The head of a plumbed-in coffee brewer needs a floor, sides and back that carry everything inside it. Coordinates start at the rear underside's middle: x forward, z up.

- Post below: 204 x 203 mm, M4 screws at (102 ± 55, ±90), M6 pole bolts at (181, ±38), a 20 mm collar at (181, 0).
- Tank: 130 mm across, hanging through the floor at (90, 0) on four M4 posts 73 mm from its axis; 60 N full, at 95 °C.
- Brew dome: 96 mm opening at (309, 0).
- Twelve M4 studs for pump, valve, meter, transformer and relays; one for earth.
- Back, as (y, z): 27 mm water inlet at (80, 33) with screws 22.5 mm above and below; switch cut-out 22 x 28.5 at (−75, 65); cord bushing 15.9 x 14.3 at (−40, 22).
- Front panel: outer face at x = 400, corners of 8 mm radius.
- Lid at z = 106, M4 screws at (10, ±92).
- Warm air must escape; splashes must stay out. Width limit 240 mm.
- 3,000 a year.

Some thirty holes and the air vents all have to sit true to each other, so the blank is turret punched in one set-up and then folded. I use 1 mm 304 sheet because the tray meets steam and gets welded.

The floor and sides form a U 203 mm wide and 106 mm high, and the back folds up between the sides. The floor runs on to x = 399 to meet the front panel. Two tabs, 15 mm wide and 19 mm deep, fold forward from the back's top edge and carry clinch nuts for the lid's screws.

The tank's opening is 132 mm, which leaves 1 mm all round. The collar's is 22 mm.

Each side has two louvres, 80 mm long and 19 mm high, beside the hot tank. Their hoods open downward, so splashes run off outside. They stand out 6 mm, which makes 215 mm overall.

The model, in FreeCAD:

```python
"""Head tray."""

import math

import FreeCAD as App
import Part
from FreeCAD import Vector

T = 1  # stainless sheet; bends have one thickness of inside radius
HALF = 101.5
CORNER = 8
COLUMN_X = 102
HEAD_SCREWS = [(-55, -90), (55, -90)]  # from the post's middle; half a turn gives the other two
ROD_X = 181
POLE_Y = 38
COLLAR_D = 20
HEAD_L = 400
HEAD_H = 106
LID_SCREWS = [(10, -92), (10, 92)]
LOUVRE_L, LOUVRE_W, LOUVRE_H, LOUVRE_X, LOUVRE_Z = 80, 19, 6, 60, (48.5, 72)
SWITCH, SWITCH_HOLE = (-75, 65), (22, 28.5)
CORD, CORD_HOLE = (-40, 22), (15.9, 14.3)
INLET = (80, 33)
INLET_HOLE = 27.5
INLET_PITCH = 45
EARTH = (16, -66)
BREW_X = 309
DOME_R = 48
TANK_X = 90
TANK_R = 65
TANK_BOLT_R = 73
TANK_BOLTS = [(TANK_BOLT_R, 0), (0, TANK_BOLT_R), (-TANK_BOLT_R, 0), (0, -TANK_BOLT_R)]
LANE_Y = -77
UNIT_X = (216, 276, 336)
UNIT_FOOT = (18, 15)
TRANSFORMER, TRANSFORMER_FOOT, RELAY, RELAY_FOOT = (226, 20), (0, 37), (224, -42), (23, 0)
GUARD = (124, -85)  # a second relay, in the element's neutral: either one stops the heat if the other sticks
FLOOR_STUDS = [(x + s * u, y + s * v) for (x, y), (u, v) in [*(((x, LANE_Y), UNIT_FOOT) for x in UNIT_X), (TRANSFORMER, TRANSFORMER_FOOT), (RELAY, RELAY_FOOT), (GUARD, RELAY_FOOT)] for s in (-1, 1)]
TANK_STUDS = [(TANK_X + x, y) for x, y in TANK_BOLTS]


def paired(points):
    """These points, and the same after half a turn."""
    return [(s * x, s * y) for s in (1, -1) for x, y in points]


def louvre():
    """The hood of a turret louvre, open along its lower edge."""
    long, wide = LOUVRE_L / 2, LOUVRE_W / 2
    ends = Part.Face(Part.makePolygon([
        Vector(-long, -wide, 0),
        Vector(long, -wide, 0),
        Vector(long - LOUVRE_H, -wide, LOUVRE_H),
        Vector(LOUVRE_H - long, -wide, LOUVRE_H),
        Vector(-long, -wide, 0),
    ])).extrude(Vector(0, LOUVRE_W, 0))
    slope = Part.Face(Part.makePolygon([
        Vector(-long, -wide, 0),
        Vector(-long, wide, 0),
        Vector(-long, -wide, LOUVRE_H),
        Vector(-long, -wide, 0),
    ])).extrude(Vector(LOUVRE_L, 0, 0))
    return slope.common(ends)


def bent(section, along):
    """Bent sheet, from the square corners of its section, each with its radius."""
    edges, last = [], section[-1][0]
    for i, (corner, r) in enumerate(section):
        if r:
            u = (section[i - 1][0] - corner).normalize()
            v = (section[i + 1][0] - corner).normalize()
            start, end = corner + u * r, corner + v * r
            middle = corner + (u + v) * (r * (1 - math.sqrt(0.5)))
            edges.append(Part.LineSegment(last, start).toShape())
            edges.append(Part.Arc(start, middle, end).toShape())
            last = end
        else:
            edges.append(Part.LineSegment(last, corner).toShape())
            last = corner
    return Part.Face(Part.Wire(edges)).extrude(along)


def head_tray_plain():
    b, end = HALF - T / 2, HEAD_L - CORNER
    # floor and sides
    tray = bent([
        (Vector(2 * T, -HALF, HEAD_H), 0),
        (Vector(2 * T, -HALF, 0), 2 * T),
        (Vector(2 * T, HALF, 0), 2 * T),
        (Vector(2 * T, HALF, HEAD_H), 0),
        (Vector(2 * T, HALF - T, HEAD_H), 0),
        (Vector(2 * T, HALF - T, T), T),
        (Vector(2 * T, -HALF + T, T), T),
        (Vector(2 * T, -HALF + T, HEAD_H), 0),
    ], Vector(end - 2 * T, 0, 0))
    # the sides close the rear corners
    parts = [Part.makeBox(2 * T, T, HEAD_H - 4 * T, Vector(0, y - T / 2, 4 * T)) for y in (-b, b)]
    # the floor runs on to the front panel
    front = HALF - T - CORNER
    parts.append(Part.makeBox(2 * (CORNER - T), 2 * front, T, Vector(end - (CORNER - T), -front, 0)))
    # rear wall
    wide = HALF - 2 * T
    parts.append(bent([
        (Vector(0, -wide, HEAD_H - 2 * T), 0),
        (Vector(0, -wide, 0), 2 * T),
        (Vector(3 * T, -wide, 0), 0),
        (Vector(3 * T, -wide, T), 0),
        (Vector(T, -wide, T), T),
        (Vector(T, -wide, HEAD_H - 2 * T), 0),
    ], Vector(0, 2 * wide, 0)))
    # tabs for the lid
    tab = wide - LID_SCREWS[1][1]
    for _, y in LID_SCREWS:
        parts.append(bent([
            (Vector(0, y - tab, HEAD_H - 3 * T), 0),
            (Vector(0, y - tab, HEAD_H), 2 * T),
            (Vector(19, y - tab, HEAD_H), 0),
            (Vector(19, y - tab, HEAD_H - T), 0),
            (Vector(T, y - tab, HEAD_H - T), T),
            (Vector(T, y - tab, HEAD_H - 3 * T), 0),
        ], Vector(0, 2 * tab, 0)))
    tray = tray.multiFuse(parts).removeSplitter()
    holes = [Part.makeCylinder(5.4 / 2, T, Vector(x, y, HEAD_H - T)) for x, y in LID_SCREWS]
    # holes in the floor
    for points, r in [
        ([(TANK_X, 0)], TANK_R + 1),
        ([(BREW_X, 0)], DOME_R),
        ([*FLOOR_STUDS, *TANK_STUDS, EARTH], 4 / 2),
        ([(COLUMN_X + x, y) for x, y in paired(HEAD_SCREWS)], 4.5 / 2),
        ([(ROD_X, -POLE_Y), (ROD_X, POLE_Y)], 6.6 / 2),
        ([(ROD_X, 0)], COLLAR_D / 2 + 1),
    ]:
        holes += [Part.makeCylinder(r, T, Vector(x, y, 0)) for x, y in points]
    # holes in the rear wall
    back = Vector(1, 0, 0)
    holes.append(Part.makeCylinder(INLET_HOLE / 2, T, Vector(0, *INLET), back))
    for s in (-1, 1):
        holes.append(Part.makeCylinder(4.5 / 2, T, Vector(0, INLET[0], INLET[1] + s * INLET_PITCH / 2), back))
    holes.append(Part.makeBox(T, *SWITCH_HOLE, Vector(0, SWITCH[0] - SWITCH_HOLE[0] / 2, SWITCH[1] - SWITCH_HOLE[1] / 2)))
    flats = Part.makeBox(T, 2 * CORD_HOLE[0], CORD_HOLE[1], Vector(0, CORD[0] - CORD_HOLE[0], CORD[1] - CORD_HOLE[1] / 2))
    cord = Part.makeCylinder(CORD_HOLE[0] / 2, T, Vector(0, *CORD), back).common(flats)
    return tray.cut([*holes, cord])


LOUVRES = [App.Placement(Vector(LOUVRE_X, s * HALF, z), App.Rotation(90 * (1 + s), 0, 90)) for s in (-1, 1) for z in LOUVRE_Z]

tray = head_tray_plain()
hood = louvre()
for place in LOUVRES:  # the turret's tool gives the hoods straight slopes
    outside, inside = hood.copy(), hood.copy()
    outside.Placement = place
    inside.Placement = place * App.Placement(Vector(0, 0, -T), App.Rotation())
    tray = tray.fuse(outside).cut(inside)

result = tray.removeSplitter()
Part.show(result)
```
